Carries the whole lift of a low transport robot, and bridges its frame. Positions in mm from the middle, x across, y along.

- Two steel rails, x 166 to 196 each side, 340 long; M8 threads at x ±186, y 0 and ±150; Ø6 dowels at (186, 40) and (−186, −40).
- Bearing pillar in the middle: Ø80 body, four M6 on Ø94. It pushes down with 6.1 kN, 12 kN if the lift jams.
- Motor plate: four M6 at x ±46, y −78 and −118, two Ø6 dowels at (±46, −98). Its Ø60 reducer hangs through at (0, −80).
- Four guide housings at (±125, ±125): Ø44 body, four M5 on Ø60; each must shift 0.4 to find its shaft.
- A switch flag, 40 wide, dips through at (0, 120).
- Computer on top at x −122, four M4 at x −162 and −82, y ±76; circuit board at x 122, six M3 at x 77 and 167, y 0 and ±70. Both need air.
- Also on top: the cover's four posts, M8 at (±186, ±84); the gear hood's four posts, M4 at x ±55, y −42 and 50; the flag's two switches, four M3 at x ±40, y 110.5 and 129.5.
- 300 a year.

A flat plate across both rails does the job: 392 × 340 mm, 20 mm thick, aluminium 6061-T6. It is weakest along the middle line, where pillar, reducer and flag openings leave 158 mm of width. A jam of 12 kN on a 332 mm span bends it with 996 Nm, or about 95 MPa. The 20 mm also give the M6 screws a full depth of thread.

The outline and large openings are laser-cut. What decides the gears' centres, the pillar's bore and the motor plate's dowel holes, is then milled in one set-up, with the guides' holes.

The guide holes are deliberately loose, Ø45.5 round the housings and Ø5.8 for their screws, so each housing settles on its shaft before it is tightened. Of the two frame dowels one fits at 6.02 mm and locates the plate. The other has 6.3 mm and only stops it turning. Two windows of 56 × 110 mm let air up to the electronics.

The model, in CadQuery:

```python
"""Lift base."""

import math
import cadquery as cq

SIDE_X = 166
RAIL = (30, 340, 12)  # both rails are faced in one cut after welding
RAIL_HOLE_X = 186
RAIL_SCREW_Y = (-150, 0, 150)
RAIL_DOWEL_Y = 40
DOWEL_SEAT, DOWEL_HOLES = 5.98, (6.02, 6.3)  # one dowel locates the lift base, the other only clocks it
COVER_POSTS = [(side * RAIL_HOLE_X, y) for y in (-84, 84) for side in (1, -1)]
LIFT_BASE = (2 * (SIDE_X + RAIL[0]), RAIL[1], 20)
GUIDE_PITCH = 250
HOUSING_PCD = 60
HOUSING_HOLES = (45.5, 5.8)  # in the base: each housing floats 0.4, finds its place on its shaft, and is then screwed tight from below
PILLAR_D = 80
PILLAR_PCD = 94
MODULE = 2
GEAR_TEETH = 60
PINION_TEETH = 20
PINION_Y = -MODULE * (GEAR_TEETH + PINION_TEETH) / 2
ANGLE_D = 60
MOTOR_PLATE_SCREWS = (92, 40, 0, -98)
HOOD_POSTS = (110, 92, 0, 4)
FLAG_Y = 120
FLAG_WINDOW = (52, 40)
SWITCH_X = 40
SWITCH_PITCH = 19
BOARD_X = 122
BOARD_HOLES = [(x, y) for x in (-45, 45) for y in (-70, 0, 70)]
COMPUTER_X = -122
COMPUTER_HOLES = (80, 152)
PITCH = {3: 0.5, 4: 0.7, 5: 0.8, 6: 1, 8: 1.25, 12: 1.75}
CLEAR = {3: 3.4, 4: 4.5, 5: 5.5, 6: 6.6, 8: 9, 12: 13.5}


def grid(width, length, x=0, y=0):
    """The four corners of a rectangle about x, y."""
    return [(x + i * width / 2, y + j * length / 2) for j in (-1, 1) for i in (-1, 1)]


def polar(diameter, count, start=0, x=0, y=0):
    """Points on a bolt circle."""
    turns = [math.radians(start + 360 * k / count) for k in range(count)]
    return [(x + diameter / 2 * math.cos(t), y + diameter / 2 * math.sin(t)) for t in turns]


def rounded_plate(width, length, radius, x=0, y=0):
    """A plate as thick as the base, with rounded corners, about x, y."""
    return cq.Workplane("XY").center(x, y).rect(width, length).extrude(LIFT_BASE[2]).edges("|Z").fillet(radius)


SIDES = (1, -1)  # left, right
GUIDES = grid(GUIDE_PITCH, GUIDE_PITCH)
DOWELS = [(side * RAIL_HOLE_X, side * RAIL_DOWEL_Y) for side in SIDES]
BASE_SCREWS = [(side * RAIL_HOLE_X, y) for side in SIDES for y in RAIL_SCREW_Y]
HOUSING_SCREWS = [p for x, y in GUIDES for p in polar(HOUSING_PCD, 4, 45, x, y)]
SWITCH_SCREWS = grid(2 * SWITCH_X, SWITCH_PITCH, y=FLAG_Y)
STANDOFFS = [(BOARD_X + x, y) for x, y in BOARD_HOLES]
MOTOR_DOWELS = polar(MOTOR_PLATE_SCREWS[0], 2, y=MOTOR_PLATE_SCREWS[3])
BASE_TAPS = {3: SWITCH_SCREWS + STANDOFFS, 4: grid(*COMPUTER_HOLES, x=COMPUTER_X) + grid(*HOOD_POSTS),
             6: polar(PILLAR_PCD, 4, 45) + grid(*MOTOR_PLATE_SCREWS), 8: COVER_POSTS}
BASE_THREAD = {3: 8, 4: 10, 6: LIFT_BASE[2], 8: LIFT_BASE[2]}

base = rounded_plate(*LIFT_BASE[:2], 10).cut(rounded_plate(*FLAG_WINDOW, 10, y=FLAG_Y))
for side in SIDES:  # air under computer and board
    base = base.cut(rounded_plate(56, 110, 15, x=side * COMPUTER_X))

base = (
    base.faces(">Z").workplane(origin=(0, 0, 0))
    .pushPoints([(0, PINION_Y)]).hole(ANGLE_D + 2)
    .pushPoints([(0, 0)]).cskHole(PILLAR_D, PILLAR_D + 1, 90)
)
for points, diameter in zip((GUIDES, HOUSING_SCREWS), HOUSING_HOLES):
    base = base.pushPoints(points).hole(diameter)
base = base.pushPoints(BASE_SCREWS).hole(CLEAR[8])
base = base.pushPoints(MOTOR_DOWELS).hole(DOWEL_SEAT)
for point, diameter in zip(DOWELS, DOWEL_HOLES):
    base = base.pushPoints([point]).hole(diameter)
for size, points in BASE_TAPS.items():
    depth = BASE_THREAD[size]
    base = base.pushPoints(points).hole(size, depth)
    if depth < LIFT_BASE[2]:
        base = base.pushPoints(points).hole(size - PITCH[size], depth + 3 * PITCH[size])

result = base
```
